- Rotor and output shaft of a two-lobe vane motor: 1,720 Nm, 200 bar. It also carries two oil lines down its middle.
- Datum: the lower end plate's running face; heights upward.
- The upper running face is at 50 mm. The cam between them is 120.3 mm across at its narrowest.
- Eight vanes, 7.94 mm thick and 28 high, each on three springs of 5 mm diameter at 10, 25 and 40 mm. The springs seat 21 mm from the axis.
- Bearings of 60 mm bore: a bush from -22 to -2, and an iron housing from 51.5 to 186.
- Below the bush a rotary seal, from -31 to -25, and a wiper, from -37 to -33.5, run on the shaft.
- Drive plate: a hexagon of 50 mm across flats, from -59 to -41.
- Oil enters from the housing at 143 and 167 mm, between rotary seals, and leaves at -93 into a block with ports 11 mm either side of the axis. The block's two M8 screws are 15 mm either side of it, at right angles to the ports.
- 100 a year.

Rotor and shaft are one piece of 42CrMo4, so no joint between them has to carry 1,720 Nm. It is turned; hexagon, slots and oil ways are milled and drilled; journals and rotor faces are ground.

The rotor is 120 mm in diameter and 49.97 long, which leaves 0.015 mm at each face: enough to turn, little enough to limit the leak. Its eight slots are 8 mm wide, with root corners of radius 3, because a sharp root would start a crack as pressure bends the metal between slots.

The two oil passages are 11.8 mm in diameter and drilled from both ends. Where a spring pocket points at one, 4 mm of steel is left. Plugs close them at the top.

Each passage opens into a groove round the journal, 8 mm wide. The grooves' edges slope over 2.5 mm, so the seals slide across uncut. Two M8 threads in the lower end hold the oil block.

The part in FreeCAD (millimetres):

```python
"""Rotor shaft. The brief's datum, the lower end plate's running face, is at z = 83 (STATOR_Z) here."""

import math

import FreeCAD as App
import Part
from FreeCAD import Vector


PZ = Vector(0, 0, 1)
MZ = Vector(0, 0, -1)
SIDES = (-1, 1)
M8 = (8, 1.25)  # diameter and pitch
G14 = (13.16, 1.337)
PIN_PLAY = 0.06  # comes off the journals' diameter
RUN_OUT = 2  # pitches of drilled hole under a blind thread
PORT_DEPTH = 14.2


def core(thread):
    d, pitch = thread
    return round((d - pitch) * 20) / 20


BEARING_Z = 26
BEARING_B = 35
LOWER_Z = BEARING_Z + BEARING_B
HUB_Z = LOWER_Z - 17  # the underside of the lower end plate's hub
STATOR_Z, STATOR_H = LOWER_Z + 22, 50
UPPER_Z = STATOR_Z + STATOR_H
NECK_TOP = 269
JOURNAL_D = 60
ROTOR_R = 60
VANES = 8
VANE_T = 8
SLOT_R, SLOT_ROOT = 30.5, 3  # the floor of a vane's slot, and the radius in its corners
END_PLAY = 0.015  # at each face of rotor and vanes; all these faces are ground
SPRING_ROWS = (-15, 0, 15)
SPRING_HOLE = 5.5
ROTOR_POCKET = 9.5
SWIVEL_PORTS, SWIVEL_GROOVE_W, SWIVEL_GROOVE_DEPTH = [(13, 226), (-13, 250)], 8, 4  # y and z, staggered to leave room for a spanner
SEAL_LEAD_L, SEAL_LEAD_DEPTH = 2.5, 1  # at both edges of the shaft's oil grooves, which the rotary seals pass as the housing goes on and off
SHAFT_FROM, SHAFT_TO, HEX_AF, HEX_D, HEX_TO = -10, NECK_TOP + 1, 50, 56, HUB_Z - 1
HEX_PLAY = 0.15
SHAFT_OIL_Y, SHAFT_SCREW_X = 11, 15

JOURNAL_R = (JOURNAL_D - PIN_PLAY) / 2
ROTOR_MID = STATOR_Z + STATOR_H / 2


def oil_groove(z):
    """A groove round the journal, with a lead-in for the seals on either side."""
    start, end = z - SWIVEL_GROOVE_W / 2, z + SWIVEL_GROOVE_W / 2
    edge = JOURNAL_R - SEAL_LEAD_DEPTH
    floor = JOURNAL_D / 2 - SWIVEL_GROOVE_DEPTH
    return [
        (JOURNAL_R, start - SEAL_LEAD_L),
        (edge, start),
        (floor, start),
        (floor, end),
        (edge, end),
        (JOURNAL_R, end + SEAL_LEAD_L),
    ]


def turn(outside):
    """Revolves the section between a contour, (r, z) with z rising, and the axis."""
    section = [(0, outside[0][1]), *outside, (0, outside[-1][1])]
    points = [Vector(r, 0, z) for r, z in section]
    face = Part.Face(Part.makePolygon(points + points[:1]))
    return face.revolve(Vector(0, 0, 0), PZ, 360)


ROTOR_SHAFT = [
    (HEX_D / 2 - 1, SHAFT_FROM),
    (HEX_D / 2, SHAFT_FROM + 1),
    (HEX_D / 2, HEX_TO),
    (JOURNAL_R - 1, HEX_TO),
    (JOURNAL_R, HEX_TO + 1),
    (JOURNAL_R, STATOR_Z + END_PLAY),
    (ROTOR_R, STATOR_Z + END_PLAY),
    (ROTOR_R, UPPER_Z - END_PLAY),
    (JOURNAL_R, UPPER_Z - END_PLAY),
    *[point for _, z in SWIVEL_PORTS for point in oil_groove(z)],
    (JOURNAL_R, SHAFT_TO - 2),
    (JOURNAL_R - 2, SHAFT_TO),
]
VANE_ANGLES = [k * 360 / VANES for k in range(VANES)]

shaft = turn(ROTOR_SHAFT)

# Hexagon at the lower end
hex_r = (HEX_AF - HEX_PLAY) / 2 / math.cos(math.radians(30))
corners = [
    Vector(hex_r * math.cos(math.radians(60 * k)), hex_r * math.sin(math.radians(60 * k)), SHAFT_FROM)
    for k in range(6)
]
hexagon = Part.Face(Part.makePolygon(corners + corners[:1])).extrude(Vector(0, 0, HEX_TO - SHAFT_FROM))
around = Part.makeCylinder(JOURNAL_D, HEX_TO - SHAFT_FROM, Vector(0, 0, SHAFT_FROM))
shaft = shaft.cut(around.cut(hexagon))

# Vane slots with their spring pockets
slot = Part.makeBox(ROTOR_R, VANE_T, STATOR_H, Vector(SLOT_R, -VANE_T / 2, STATOR_Z))
root_edges = [
    e for e in slot.Edges
    if abs(e.CenterOfMass.x - SLOT_R) < 1e-3 and abs(e.CenterOfMass.z - ROTOR_MID) < 1e-3
]
slot = slot.makeFillet(SLOT_ROOT, root_edges)
spring_pockets = [
    Part.makeCylinder(SPRING_HOLE / 2, ROTOR_POCKET + SLOT_ROOT,
                      Vector(SLOT_R + SLOT_ROOT, 0, ROTOR_MID + z), Vector(-1, 0, 0))
    for z in SPRING_ROWS
]
shaft = shaft.cut([slot.rotated(Vector(0, 0, 0), PZ, angle) for angle in VANE_ANGLES])
shaft = shaft.cut([
    pocket.rotated(Vector(0, 0, 0), PZ, angle)
    for angle in VANE_ANGLES for pocket in spring_pockets
])

# Oil passages, ports and screw holes
holes = []
for side, (_, z) in zip(SIDES, SWIVEL_PORTS):
    oil = Vector(0, side * SHAFT_OIL_Y, SHAFT_FROM)
    holes.append(Part.makeCylinder(core(G14) / 2, SHAFT_TO - SHAFT_FROM, oil, PZ))
    holes.append(Part.makeCylinder(G14[0] / 2, PORT_DEPTH, Vector(0, side * SHAFT_OIL_Y, SHAFT_TO), MZ))
    holes.append(Part.makeCylinder(3, JOURNAL_R - SHAFT_OIL_Y, Vector(0, side * JOURNAL_R, z), Vector(0, -side, 0)))

    screw = Vector(side * SHAFT_SCREW_X, 0, SHAFT_FROM)
    holes.append(Part.makeCylinder(M8[0] / 2, 19, screw, PZ))
    holes.append(Part.makeCylinder(core(M8) / 2, 19 + RUN_OUT * M8[1], screw, PZ))
for hole in holes:
    shaft = shaft.cut(hole)

result = shaft.removeSplitter()
Part.show(result)
```
